Cover the electronics in the tail of a spraying drone; 1,000 a year. Heights count from the deck's top, y rearward from the aircraft's middle, x from its centreline.

- Deck: M3 threads at (±162, 252). It ends at y = 281.
- Tray below: its rim starts at y = 283, height -60, and rises 7.5° rearward. Half width 175 mm to y = 348, then 165 at 368, 146 at 384 and 124 at 392. Its posts at (±136, 357), +19 mm, take screws from below.
- Sponge tape, 3 mm, seals both joints.
- Battery socket at y = 263: 92 x 28 mm, top at +50. It floats 1.2 mm each way. Its brim, 102 x 40 mm at +43, carries a 5 mm gasket.
- The battery stands in front, to y = 238, and its plug passes over at +52.
- A glued rear panel, 88 x 68 mm, top at +25. The lip behind it, which fits in the cover's opening, ends at -42.5.

Rotor wash, sun, pesticide, hose washing.

The cover has to close on a deck, a sloping rim and a socket at once, and it needs screw wells and bosses. A formed sheet would need those added, so I mould it in ASA, which stands sunlight. The wall is 2.5 mm with 1.5° of draft.

The top lies at +49 mm. The socket then stands 1 mm proud, so water runs off it, and the battery's plug clears by 3 mm. The underside at +46.5 mm squeezes the gasket from 5 to 3.5 mm round a window of about 96 x 33 mm. A brim of the full 40 mm stands only 0.4 mm from the cover's front wall, which stops the socket's float of 1.2 mm. So I ask the socket's designer to take 1 mm off the front of the brim and its gasket, which leaves 1.4 mm.

Over deck and rim the edge stops 2.2 mm short, which squeezes the 3 mm tape by a quarter.

Two wells go down to the deck for the front screws, so their heads sit on solid floors. Two bosses inside take the screws that come up through the tray. The rear face has an arched opening that the panel overlaps by 4 mm at its sides and top. Below, the opening runs out through the edge, and only the panel's lip can press the tape. A lip that ends at -42.5 mm stands 3.6 mm above the tray's rim, so the 3 mm tape leaves a slit of 0.6 mm there and hose water gets in. So I ask the panel's designer for a lip that reaches 1.4 mm lower, to -43.9 mm. The opening has room for it, and it squeezes the tape to 2.2 mm, as the cover's edge does.

The model, in FreeCAD:

```python
"""Rear cover. Here z counts from the ground: the deck's top, the brief's zero, lies at DECK_Z = 546."""

import FreeCAD as App
import Part
from FreeCAD import Vector
import math

SIDES = (1, -1)
CLEAR = {2.5: 2.9, 3: 3.4, 4: 4.5, 5: 5.5, 6: 6.6, 10: 10.5}  # ISO 273 medium; M10 is close
DRAFT = 1.5
LEAN = math.tan(math.radians(DRAFT))
WALL = 2.5
ARM_Z = 510
BEAM_H = 66
PLATE_T = 3
FRAME_TOP = ARM_Z + BEAM_H / 2
DECK_Z = FRAME_TOP + PLATE_T
TAIL_ROWS = [(231, 175, 594, 130, 595, 85, 595, 40, 595), (325, 175, 594, 130, 595, 85, 595, 40, 595), (348, 175, 589, 130, 590, 85, 590, 40, 590),
             (368, 165, 584, 125, 585, 85, 585, 40, 585), (384, 146, 580, 115, 581, 80, 581, 40, 581), (392, 124, 575, 100, 576, 70, 576, 40, 576)]
BACK = 239
BLENDS = (5, 8, 8, 8)
WELL_Y = 252
POST = (136, 357)
POST_TOP = 565
PANEL_TOP = 571
PANEL_H = 68
RIM_Y, RIM_Z, RIM_RISE = 283, 488, 7.5
WELL_X = 162
PANEL_W = 88
PANEL_R = 17
PANEL_LAP = 4
SEAL_GAP = 2.2
SOCKET_WINDOW = (96, 33)
PLUG_Y = 263


def tan(degrees):
    return math.tan(math.radians(degrees))


def rod(at, d, length, end_d):
    return Part.makeCone(d / 2, end_d / 2, length, Vector(*at))


def outline(points, z=0):
    """A wire through corners (u, v) or (u, v, radius)."""
    arcs, ends = [], []
    for before, here, after in zip([points[-1], *points], points, [*points[1:], points[0]]):
        corner = Vector(here[0], here[1], z)
        back, on = ((Vector(p[0], p[1], z) - corner).normalize() for p in (before, after))
        radius, half = here[2] if len(here) > 2 else 0, back.getAngle(on) / 2
        reach = radius / math.tan(half)
        start, end = corner + back * reach, corner + on * reach
        ends.append((start, end))
        if radius:
            middle = corner + (back + on).normalize() * (radius / math.sin(half) - radius)
            arcs.append(Part.Arc(start, middle, end).toShape())
        else:
            arcs.append(None)
    edges = []
    for arc, a, b in zip(arcs, ends, [*ends[1:], ends[0]]):
        if arc:
            edges.append(arc)
        if (a[1] - b[0]).Length > 1e-6:
            edges.append(Part.LineSegment(a[1], b[0]).toShape())
    return Part.Wire(edges)


def mirrored(half):
    """A whole outline from its right half."""
    return [*half, *((-p[0], *p[1:]) for p in reversed(half))]


def prism(points, placement, start, end):
    solid = Part.Face(outline(points, start)).extrude(Vector(0, 0, end - start))
    return solid.transformed(placement.toMatrix())


def beyond(at, tilt):
    """A large block standing on a plane through a point, tilted about x."""
    block = Part.makeBox(800, 800, 800, Vector(-400, -400, 0))
    return block.rotated(Vector(0, 0, 0), Vector(1, 0, 0), tilt).translated(at)


def eased(rows, at, blend):
    """The row at a station: straight between the given rows, with each knee rounded over blend."""
    def straight(s):
        k = max(0, min(len(rows) - 2, sum(r[0] <= s for r in rows) - 1))
        return [a + (b - a) * (s - rows[k][0]) / (rows[k + 1][0] - rows[k][0]) for a, b in zip(rows[k], rows[k + 1])]
    return [sum(column) / 9 for column in zip(*(straight(at + blend * k / 4) for k in range(-4, 5)))]


def hull(half_section, start, end, blends, inset, lean):
    """A smooth body along y. half_section(y) gives the right half, up from its open edge toward the middle;
    blends round its corners, inset moves the skin inward, and lean tips the end face for draft."""
    wires, count = [], round((end - start) / 7)
    for k in range(count + 1):
        y = start + (end - inset - start) * k / count
        here, ahead, behind = ([Vector(p[0], p[1], 0) for p in mirrored(half_section(y + dy))] for dy in (0, 2, -2))
        corners = []
        for i, p in enumerate(here):
            normals = [Vector(-(b - a).y, (b - a).x, 0).normalize() for a, b in zip(here[max(i - 1, 0):i + 1], here[max(i - 1, 0) + 1:i + 2])]
            normal = sum(normals, Vector(0, 0, 0)).normalize()
            slope = (ahead[i] - behind[i]).dot(normal) / 4
            p = p + normal * (inset * math.hypot(1, slope) / normal.dot(normals[0]))
            corners.append(Vector(p.x, y - lean * (p.y - RIM_Z), p.y))
        edges, last = [], corners[0]
        for a, p, b, size in zip(corners, corners[1:], corners[2:], [*blends, *reversed(blends)]):
            into, out = (p + (q - p).normalize() * min(size, 0.45 * (q - p).Length) for q in (a, b))
            bend = Part.BezierCurve()
            bend.setPoles([into, p, out])
            edges += [Part.LineSegment(last, into).toShape(), bend.toShape()]
            last = out
        edges += [Part.LineSegment(last, corners[-1]).toShape(), Part.LineSegment(corners[-1], corners[0]).toShape()]
        wires.append(Part.Wire(edges))
    return Part.makeLoft(wires, True, False, False, 8)


def cover_body(inset=0):
    def half_section(y):
        _, half, side, *top = eased(TAIL_ROWS, y, 7)
        return [(half + 18 * LEAN, RIM_Z - 18), (half - (side - RIM_Z) * LEAN, side), *zip(top[::2], top[1::2])]

    back = beyond(Vector(0, BACK + inset, DECK_Z), -90 - DRAFT)
    return hull(half_section, TAIL_ROWS[0][0], TAIL_ROWS[-1][0], BLENDS, inset, LEAN).common(back)


def cover_front():
    """The upright face that takes the panel: x across, y up from the panel's middle, z outward."""
    z = PANEL_TOP - PANEL_H / 2
    return App.Placement(Vector(0, TAIL_ROWS[-1][0] - LEAN * (z - RIM_Z), z),
                         App.Rotation(Vector(-1, 0, 0), Vector(0, -LEAN, 1), Vector(0, 1, LEAN), "ZXY"))


def arch(less, drop):
    """The panel's outline, smaller at its sides and top by less."""
    half, top = PANEL_W / 2 - less, PANEL_H / 2 - less
    return mirrored([(half + (PANEL_H + drop) * LEAN / 2, -PANEL_H / 2 - drop), (half, top, PANEL_R - less)])


def cover_notches():
    """What is left open for the frame and for the panel."""
    across = App.Placement(Vector(0, 0, 0), App.Rotation(Vector(0, 1, 0), Vector(0, 0, 1), Vector(1, 0, 0), "ZXY"))
    frame = prism([(150, 460), (RIM_Y + 0.8, 460), (RIM_Y - 0.8, DECK_Z + SEAL_GAP, 3), (150, DECK_Z + SEAL_GAP)], across, -200, 200)
    return [frame, prism(arch(PANEL_LAP, 40), cover_front(), -8, 8)]


def cover_wells(d, floor):
    return [rod((side * WELL_X, WELL_Y, floor), d, 70, d + 140 * tan(1)) for side in SIDES]


def socket_window():
    """A rounded rectangle that narrows downward by its draft."""
    width, depth = SOCKET_WINDOW
    less = 12 * tan(3)
    rims = [outline(mirrored([(width / 2 - i, i - depth / 2, 5 - i), (width / 2 - i, depth / 2 - i, 5 - i)]), z)
            for z, i in ((600, 0), (600 - 12, less))]
    return Part.makeLoft(rims, True, True).translated(Vector(0, PLUG_Y, 0))


bosses = [(side * POST[0], POST[1], POST_TOP) for side in SIDES]
inside = cover_body(WALL).cut([rod(at, 7, 45, 8.2) for at in bosses])

shell = cover_body().common(beyond(Vector(0, RIM_Y, RIM_Z), RIM_RISE))
shell = shell.cut(inside)
shell = shell.cut(cover_notches())
well_limit = cover_body(WALL / 2)
shell = shell.fuse([well.common(well_limit) for well in cover_wells(11.5, DECK_Z)])
shell = shell.cut([*cover_wells(7.5, DECK_Z + WALL), *cover_wells(CLEAR[3], DECK_Z - 1)])
shell = shell.cut([rod(at, 2.9, 15, 2.7) for at in bosses])
shell = shell.cut(socket_window())

result = shell.removeSplitter()
Part.show(result)
```
